Spacer needed between a delivery robot's body and its cargo plate, 600 a year. A laser scanner looks out through the gap, so keep it to 35 mm across.

Zero is the body deck's top. The cargo plate's underside is at +53 mm. The deck is 1.5 mm sheet with a 10.3 mm hole at each spacer, and a steel frame member lies below it. One M6 countersunk screw, 70 long, runs from the cargo plate through the spacer into a nut under that member.

With 50 kg placed badly and the robot stopping hard, one spacer sees 300 N down and 26 N sideways at its top. It is in plain view and gets wiped with disinfectant.

A plain round column suits a part that is seen from all sides and clamped by one central screw. It is turned from 6061-T6 bar and powder-coated.

Strength is no issue: 300 N on the 673 mm² ring is under 0.5 MPa. The diameter serves steadiness. The side force makes 26 × 53 = 1.4 N m at the foot. On a 30 mm foot, with 15 mm from screw to rim, about 93 N of screw pull holds that down, and an M6 gives far more. At 30 mm it also stays within the scanner's limit.

A spigot 10 mm across and 1.3 mm long drops into the deck's hole and places the pillar before the screw goes in. It is masked from the powder: 0.08 mm of coat on it, and as much in the painted deck's hole, would fill the 0.15 mm of play all round. It is shorter than the sheet's 1.5 mm, so the pillar stands on its full face. The through hole is 6.6 mm, and the column's two outer edges have 0.5 mm chamfers.

The model, in CadQuery:

```python
"""Pillar."""

import cadquery as cq

CLEAR = {3: 3.4, 4: 4.5, 5: 5.5, 6: 6.6}
PILLAR_D = 30
PILLAR_H = 53
PILOT_D = 10
PILOT_H = 1.3

pillar = (
    cq.Workplane("XY")
    .circle(PILLAR_D / 2)
    .extrude(PILLAR_H)
    .edges("%CIRCLE")
    .chamfer(0.5)
    .faces("<Z")
    .workplane()
    .circle(PILOT_D / 2)
    .extrude(PILOT_H)
    .faces("<Z")
    .workplane()
    .hole(CLEAR[6])
)

result = pillar
```
